This part joins all that turns in a rotary stage, 300 a year, round a clear hole of at least 22 mm. From the lower face of the bearing pair, upwards: the pair is 24 mm high, its 50 mm bore to sit 0 to 4 microns tight; an M48 × 1 nut 5 mm thick clamps it from below; an encoder hub with a 30 mm pilot 2 mm high and four M3 screws on 38.5 mm sits at -5.5; a fixed retainer ends at 26; the table lies at 31, with a 34 mm spigot 7 mm long and eight M4 screws on 111 mm; and a rotor ring with a 122 mm register hangs below on eight M4 screws on 107 mm, midway between the table's; a 4 mm pin at radius 54, 11.25 degrees from both, clocks them. It carries 418 N axially, 196 N sideways at 43, and 23.98 N m.

Running true matters more here than strength. In the groove above the bearing seat, 49.4 mm outside and, where the table's socket runs 0.5 mm into it, 34 mm inside, 196 N on a 19.5 mm lever gives only about 0.4 MPa.

So the shaft is turned from C45 bar and drilled, and the bearing seat, its collar, the flange's face and the table's pilot are then ground in one holding. The seat is 50 js4. Grooves 2 mm wide at both its ends give the wheel room to run out.

A 56 mm collar takes the upper inner ring. The flange above it is 4.5 mm thick, which leaves 0.5 mm over the retainer and gives the table's screws 4.5 mm of thread. All sixteen M4 holes go through, since a blind hole's run-out would cost thread that 4.5 mm cannot spare. The pin's hole is 0.02 mm small, for a press fit.

Sockets of 34 and 30 mm at the ends centre table and hub.

The model, in CadQuery:

```python
"""Shaft. z = 0 is its lower end, 5.5 below the bearing pair; HEIGHT, BEARING_Z and SHAFT_Z count from the stage's underside."""

import math
import cadquery as cq

HEIGHT = 60
APERTURE = 26
LEAD_IN = 0.5  # chamfer on seats, spigots and bores
RING_PLAY = 0.1  # at the large pilots: flange, retainer and setting ring
PITCH = {2: 0.4, 2.5: 0.45, 3: 0.5, 4: 0.7, 6: 1}
TAP_DRILL = {2: 1.6, 2.5: 2.05, 3: 2.5, 4: 3.3, 6: 5}
RUN_OUT = 2  # pitches of drilled hole under a blind thread
DRILL_POINT = 140
BEARING_Z = 17  # lower face of the pair
M3_DEPTH = 7.5  # blind M3 threads
TABLE_T = 12  # face to the shaft's flange
SPIGOT_D = 34
SPIGOT_H = 7
TABLE_SCREW_PCD = 111
TABLE_SCREWS = 8
TABLE_SCREW_ANGLE = 22.5
DOWEL_D = 4  # clocks table and rotor on the flange
DOWEL_R = 54
DOWEL_ANGLE = 11.25
DOWEL_PRESS = 0.02  # in the flange
BEARING_D = 50  # seat ground to js4, and 0 to 4 microns tight in the measured bores, so that the preload stays as sold
BEARING_B = 12
FLANGE_D = 122
FLANGE_T = 4.5
COLLAR_D = 56  # bears on the upper inner ring
RELIEF_W = 2
SEAT_RELIEF_D = 49.4
NUT_THREAD = 48  # M48 x 1
THREAD_RELIEF_D = 46.4
THREAD_CHAMFER = 0.8
SHAFT_Z = 11.5  # its lower end
ROTOR_PCD = 107
ROTOR_SCREWS = 8
HUB_TUBE_D = 30  # pilot above, aperture tube below
HUB_PILOT_H = 2
HUB_PCD = 38.5
HUB_SCREWS = 4
TABLE_Z = HEIGHT - TABLE_T
FLANGE_Z = TABLE_Z - FLANGE_T
BEARING_TOP = BEARING_Z + 2 * BEARING_B
SHAFT_L = TABLE_Z - SHAFT_Z


def polar(radius, angle):
    return radius * math.cos(math.radians(angle)), radius * math.sin(math.radians(angle))


def circle_of(diameter, count, first=0):
    return [polar(diameter / 2, first + k * 360 / count) for k in range(count)]


TABLE_HOLES = circle_of(TABLE_SCREW_PCD, TABLE_SCREWS, TABLE_SCREW_ANGLE)
ROTOR_HOLES = circle_of(ROTOR_PCD, ROTOR_SCREWS)
HUB_HOLES = circle_of(HUB_PCD, HUB_SCREWS)
DOWEL_AT = polar(DOWEL_R, DOWEL_ANGLE)


def half_section(*corners):
    """The outline to revolve about z, from corners (diameter, height) or (diameter, height, chamfer)."""
    at = [cq.Vector(corner[0] / 2, corner[1]) for corner in corners]
    points = []
    for k, corner in enumerate(corners):
        if len(corner) == 3:
            for neighbour in (at[k - 1], at[(k + 1) % len(at)]):
                points.append(at[k] + (neighbour - at[k]).normalized() * corner[2])
        else:
            points.append(at[k])
    return cq.Workplane("XZ").polyline([(p.x, p.y) for p in points]).close()


def point_of(drill):
    return drill / 2 / math.tan(math.radians(DRILL_POINT / 2))


def tapped(thread, depth):
    """What a drill, and then a tap, takes out above z = 0."""
    drill, bottom = TAP_DRILL[thread], depth + RUN_OUT * PITCH[thread]
    return half_section(
        (0, 0), (thread, 0), (thread, depth), (drill, depth), (drill, bottom), (0, bottom + point_of(drill))
    ).revolve(360, (0, 0, 0), (0, 1, 0))


thread, collar, flange = BEARING_Z - SHAFT_Z, BEARING_TOP - SHAFT_Z, FLANGE_Z - SHAFT_Z
socket, pilot, rim = SHAFT_L - SPIGOT_H - LEAD_IN, HUB_PILOT_H + LEAD_IN, FLANGE_D - RING_PLAY
shaft = half_section(
    (APERTURE, pilot), (HUB_TUBE_D, pilot), (HUB_TUBE_D, 0, LEAD_IN), (NUT_THREAD, 0, THREAD_CHAMFER), (NUT_THREAD, thread),
    (THREAD_RELIEF_D, thread), (THREAD_RELIEF_D, thread + RELIEF_W), (BEARING_D, thread + RELIEF_W, LEAD_IN),
    (BEARING_D, collar - RELIEF_W), (SEAT_RELIEF_D, collar - RELIEF_W), (SEAT_RELIEF_D, collar), (COLLAR_D, collar),
    (COLLAR_D, flange), (rim, flange, LEAD_IN), (rim, SHAFT_L, LEAD_IN), (SPIGOT_D, SHAFT_L, LEAD_IN), (SPIGOT_D, socket),
    (APERTURE, socket),
).revolve(360, (0, 0, 0), (0, 1, 0))
shaft = (
    shaft.faces(">Z").workplane(origin=(0, 0, 0))
    .pushPoints(TABLE_HOLES + ROTOR_HOLES).hole(4)
    .pushPoints([DOWEL_AT]).hole(DOWEL_D - DOWEL_PRESS)
)
hub_thread = tapped(3, M3_DEPTH).val()
shaft = shaft.cut(cq.Workplane("XY").pushPoints(HUB_HOLES).eachpoint(lambda loc: hub_thread.moved(loc)))

result = shaft
```
